Design the landing leg of a 118 g toy drone. Each craft stands on three, so 600,000 are needed a year.

Take the flat, level seat under the hull as datum, with the floor 36.8 mm below it.

- The seat has a round socket 5.3 mm across and 2.6 deep, with one flat 2.15 mm from its axis. Seen from above, the flat is on the left as one looks outward, the way the leg leans.
- The front leg's seat is the end of a round boss, 7.9 mm across. The two rear seats are 14 mm wide.
- A 2 x 6 mm tapping screw comes down through the socket. Its head rests 4 mm above the seat.
- At the lower end the leg carries a soft tip with a shoulder 6.4 mm across and a barbed peg, 4.25 mm thick and 4 mm long. The tip's axis passes through the centre of the seat and leans 15° outward. Its shoulder lies 35.3 mm down that axis.
- A hard landing puts 10 N on the tip from any side.
- The leg must not turn in its seat.

The leg is a tapered ABS tube, 6.6 mm across at the tip and 9.6 at the seat, since a sideways knock bends it most at the top. It is moulded lying down, and a slide cores it from the foot's end. The core's first 4 mm are a straight 4 mm bore, which squeezes the tip's peg.

The shoulder is cut 15° off square to the leg's axis, so it sits flat under the hull while the leg leans. A 5.2 mm spigot with one flat enters the socket and stops the leg from turning.

The screw draws the shoulder up. A side load of 10 N at the floor gives 10 x 36.8 = 368 N mm. The front leg's shoulder is wider than its seat, so it tips over the seat's edge. Over that 3.9 mm radius the load asks 94 N of the screw, which has about 4 mm in the plastic, part of its point included. Its hole leans against the mould's pull, so it is drilled afterwards.

The model, in FreeCAD:

```python
"""Leg. A screw from inside the hull draws its shoulder up."""

import math
import FreeCAD as App
import Part
from FreeCAD import Vector

DRAFT = 0.7
PIN_DRAFT = 0.55
LARGE_PILOT = 1.6
LUG_Z = 36.8
LEG_LEAN, LEG_TOP_D, LEG_END_D, LEG_BORE, LEG_ROOF = 15, 9.8, 6.6, 4, 1.6
SPIGOT_D = 5.2
SPIGOT_FLAT = 2.1
SPIGOT_L = 2.5
FOOT_D = 6.4
FOOT_H = 2.4
FOOT_R = 1.9
FOOT_PEG = 4


def sin(degrees):
    return math.sin(math.radians(degrees))


def cos(degrees):
    return math.cos(math.radians(degrees))


def tan(degrees):
    return math.tan(math.radians(degrees))


LEG_L = (LUG_Z - FOOT_R - (FOOT_D / 2 - FOOT_R) * sin(LEG_LEAN)) / cos(LEG_LEAN) - (FOOT_H - FOOT_R)


def post(d, z0, z1, draft=DRAFT):
    """A round boss or cored hole, d across at z0, that narrows toward z1."""
    base, axis, height = Vector(0, 0, z0), Vector(0, 0, z1 - z0), abs(z1 - z0)
    if draft:
        return Part.makeCone(d / 2, d / 2 - height * tan(draft), height, base, axis)
    return Part.makeCylinder(d / 2, height, base, axis)


def lead_in(d, z, way, size=0.25):
    """The chamfer at the mouth of a bore that runs from z along way."""
    return post(d + 2 * size, z, z + way * (size + 0.1), 45)


def keyed(d, flat, z0, z1, draft=0):
    """A round spigot with one flat, on its +y side; with draft it narrows upward."""
    beyond = Part.makeBox(2 * d, d, z1 - z0 + 2, Vector(-d, flat, z0 - 1))
    beyond.rotate(Vector(0, flat, z0), Vector(1, 0, 0), draft)
    return post(d, z0, z1, draft).cut(beyond)


def lean(shape):
    return shape.rotated(Vector(0, 0, 0), Vector(0, 1, 0), LEG_LEAN)


def leg_blank():
    """Along its own axis, from the shoulder down; the shoulder and the keyed spigot lean."""
    leg = Part.makeCone(LEG_END_D / 2, LEG_TOP_D / 2, LEG_L + 2, Vector(0, 0, -LEG_L))
    above = Part.makeBox(4 * LEG_TOP_D, 4 * LEG_TOP_D, LEG_TOP_D, Vector(-2 * LEG_TOP_D, -2 * LEG_TOP_D, 0))
    leg = leg.cut(lean(above))
    spigot = keyed(SPIGOT_D, SPIGOT_FLAT, 0, SPIGOT_L, PIN_DRAFT).common(
        post(SPIGOT_D + 2 * (SPIGOT_L - 0.35), 0, SPIGOT_L, 45))
    leg = leg.fuse(lean(spigot)).removeSplitter()
    for bore in (
        post(LEG_BORE, -LEG_L, FOOT_PEG - LEG_L, 0),
        post(LEG_BORE, FOOT_PEG - LEG_L, -LEG_ROOF, 0.6),
        lead_in(LEG_BORE, -LEG_L, 1),
    ):
        leg = leg.cut(bore)
    return leg


leg = leg_blank().cut(lean(post(LARGE_PILOT, SPIGOT_L, -LEG_ROOF - 1, 0)))

result = leg.removeSplitter()
Part.show(result)
```
